Inside a mobile litter bin, the liner and its drip tray stand directly above the computer and circuit boards. Design what lies between them.

- It rests on four pillars at radius 154 mm, at front, rear and both sides, each with an M4 thread on its axis.
- The electronics below reach a radius of 162 mm and must be roofed. The highest stands 16 mm below the pillar tops.
- The tray has a flat floor of 146 mm radius, a wall that flares to a radius of 149.5 mm in its first 4 mm of height, and two round sumps, 116 mm before and behind the centre. They are 34 mm across at the mouth, blend into the floor within a 41 mm circle, and hang 15 mm down. They must keep the tray from being put in turned to the side.
- Load: 120 N, spread over the tray's floor.
- For service it is lifted out by hand through a ring of 180 mm radius.
- One per bin, 200 a year.

A flat disc does all of this, so it is laser-cut from 4 mm 6061 and needs only its edges brushed. Its radius of 164 covers the electronics' corners at 162 and still passes the 180 ring with 16 to spare.

There are just two large openings: 42 mm holes, 116 before and behind the centre. The tray's sumps drop into them, which keys the tray and closes the roof again. With the tray out, the same holes are the finger grips for lifting the shelf, so it needs no handle. Four 4.5 holes at radius 154 take the M4 screws, whose heads, 7 across and 4 high, reach in to 150.5 and so clear the tray by 1.

As a disc held round its edge, 120 N bends it to about 3 × 3.33 × 120 / (8π × 4²) = 3 MPa. Four pillars support it less evenly and raise that several times, yet 6061-T6 yields near 240. Stiffness under the liner and a firm seat for the screws matter more than strength here.

The model, in build123d:

```python
"""Shelf. A closed roof over the boards, with two finger holes, which the tray's sumps fill."""

import math
from build123d import *

DECK_T = 4
SHELF_R = 164
SHELF_SCREW_R = 154
FINGER_Y, FINGER_D = 116, 42
CLEAR = {3: 3.4, 4: 4.5, 5: 5.5, 6: 6.6}  # ISO 273, medium


def sin(a):
    return math.sin(math.radians(a))


def cos(a):
    return math.cos(math.radians(a))


def polar(bearing, r):
    """A point in plan; bearing 0 is the front, 90 the robot's left."""
    return r * sin(bearing), -r * cos(bearing)


SHELF_AT = [polar(a, SHELF_SCREW_R) for a in (0, 90, 180, 270)]
FINGERS_AT = [(0, -FINGER_Y), (0, FINGER_Y)]


def drill(places, d):
    """Inside BuildSketch: round holes."""
    with Locations(*places):
        Circle(d / 2, mode=Mode.SUBTRACT)


with BuildPart() as part:
    with BuildSketch():
        Circle(SHELF_R)
        drill(FINGERS_AT, FINGER_D)
        drill(SHELF_AT, CLEAR[4])
    extrude(amount=DECK_T)

result = part.part
```
